- Turns a lead screw's rotation into the stroke of a grabber's ram.
- Datum: the nut's rear face, on the axis.
- Screw: stainless steel, Tr8 x 1.5. With the ram back, full thread starts 2.5 mm ahead of the datum, and a collar ends 1.5 mm behind it. With the ram out, 17 mm further on, the screw ends 12 mm ahead.
- Ram tube: aluminium, 13 mm outside, tapped M11 x 0.75 to 11 mm deep.
- Guide: a fixed plastic sleeve of 14 mm bore. The nut slides in it and carries the ram's rear end.
- Thrust 460 N in use, 2 kN at worst, held for long spells without turning. Torque up to 0.8 N m.
- Lithium grease, in a dry sealed tube. The joint to the ram must be tightened with ordinary spanners.
- 1,500 a year.

Steel screw and steady thrust call for phosphor bronze, turned with the thread cut inside, then milled for the flats.

- **Length:** 13 mm. At the worst end of travel about six turns engage, with 6 x π x 7.25 x 0.75 = 103 mm² of flank. That is 4.5 MPa in use and about 20 MPa at 2 kN.
- **Flange:** 13.9 mm across and 3.5 mm long, a sliding fit in the 14 mm guide. Two flats, 12 mm apart, take a spanner and leave two round sides to run on.
- **Outer thread:** M11 x 0.75 into the ram tube, behind a 10 mm relief, so the flange seats square on the tube's end. The wall there is 0.85 mm over the inner thread, which gives 82 MPa at most, if the whole 2 kN passes it.
- **Mouths:** 1 mm chamfers at both ends help the screw to find the thread at assembly.

CAD program (FreeCAD, mm):

```python
"""Drive nut. Its flange runs in the nut guide, and has two spanner flats."""

import FreeCAD as App
import Part
from FreeCAD import Vector
from math import dist, radians, tan

CAP_FLANGE = 5
REAR_TUBE_L = 172
LEAD_IN = 0.3
SKIRT_FLOOR = 8
PIVOT_X = 17
OPEN_ANGLE = 45
STROKE = PIVOT_X * tan(radians(OPEN_ANGLE))
SCREW_LEAD = 1.5
THREAD_DEPTH = 0.9
THREAD_ANGLE = 30
THREAD_ROOT_W = 0.55
COLLAR_L = 4.5
NUT_D, NUT_AF, NUT_FLANGE, NUT_L, NUT_BORE = 13.9, 12, 3.5, 13, 6.5
NUT_THREAD, NUT_RELIEF_D, RELIEF_W, NUT_CHAMFER, NUT_MOUTH = 11, 10, 1.3, 0.5, 1
NUT_SPARE = 1.5  # the nut is this far from the screw's collar when the jaws meet
BEARING_W = 5
Y_RING = CAP_FLANGE + REAR_TUBE_L
Y_SEAT = Y_RING - SKIRT_FLOOR
Y_SCREW = Y_SEAT + 2 * BEARING_W
Y_NUT = Y_SCREW + COLLAR_L + NUT_SPARE + STROKE
NUT_PHASE = (Y_SCREW - Y_NUT + SCREW_LEAD / 2) % SCREW_LEAD  # its groove meets the screw's crest

ORIGIN = Vector(0, 0, 0)
AXIS = Vector(0, 0, 1)


def chamfered(*corners):
    """A turned outline of (radius, z); a third number chamfers that corner."""
    points = []
    for k, corner in enumerate(corners):
        if len(corner) == 2:
            points.append(corner)
            continue
        r, z, size = corner
        for other in (corners[k - 1], corners[(k + 1) % len(corners)]):
            part = size / dist((r, z), other[:2])
            points.append((r + (other[0] - r) * part, z + (other[1] - z) * part))
    return points


def half_section(*corners):
    points = [Vector(r, 0, z) for r, z in chamfered(*corners)]
    return Part.Face(Part.makePolygon(points + points[:1]))


def thread_turn(crest_r, root_r):
    """One right-hand turn of the trapezoidal groove, starting on +x at z = 0."""
    mouth_r = crest_r + (crest_r - root_r) / 5
    mouth = THREAD_ROOT_W / 2 + abs(mouth_r - root_r) * tan(radians(THREAD_ANGLE / 2))
    path = Part.Wire(Part.makeHelix(SCREW_LEAD, SCREW_LEAD, root_r).Edges)
    groove = half_section((root_r, -THREAD_ROOT_W / 2), (mouth_r, -mouth), (mouth_r, mouth), (root_r, THREAD_ROOT_W / 2))
    return path.makePipeShell([groove.OuterWire], True, True)


# The outside is turned from +y, so that its seam falls to the spanner flats
outside = half_section((0, 0), (NUT_D / 2, 0, LEAD_IN), (NUT_D / 2, NUT_FLANGE, LEAD_IN), (NUT_RELIEF_D / 2, NUT_FLANGE),
                       (NUT_RELIEF_D / 2, NUT_FLANGE + RELIEF_W), (NUT_THREAD / 2, NUT_FLANGE + RELIEF_W),
                       (NUT_THREAD / 2, NUT_L, NUT_CHAMFER), (0, NUT_L))
nut = outside.rotated(ORIGIN, AXIS, 90).revolve(ORIGIN, AXIS, 360)
nut = nut.common(Part.makeBox(2 * NUT_D, NUT_AF, NUT_L, Vector(-NUT_D, -NUT_AF / 2, 0)))

bore = half_section((0, 0), (NUT_BORE / 2 + NUT_MOUTH, 0), (NUT_BORE / 2, NUT_MOUTH),
                    (NUT_BORE / 2, NUT_L - NUT_MOUTH), (NUT_BORE / 2 + NUT_MOUTH, NUT_L), (0, NUT_L))
nut = nut.cut(bore.revolve(ORIGIN, AXIS, 360))

turn = thread_turn(NUT_BORE / 2, NUT_BORE / 2 + THREAD_DEPTH)
for k in range(-2, int(NUT_L // SCREW_LEAD) + 1):
    nut = nut.cut(turn.translated(Vector(0, 0, NUT_PHASE + k * SCREW_LEAD)))

result = nut
Part.show(result)
```
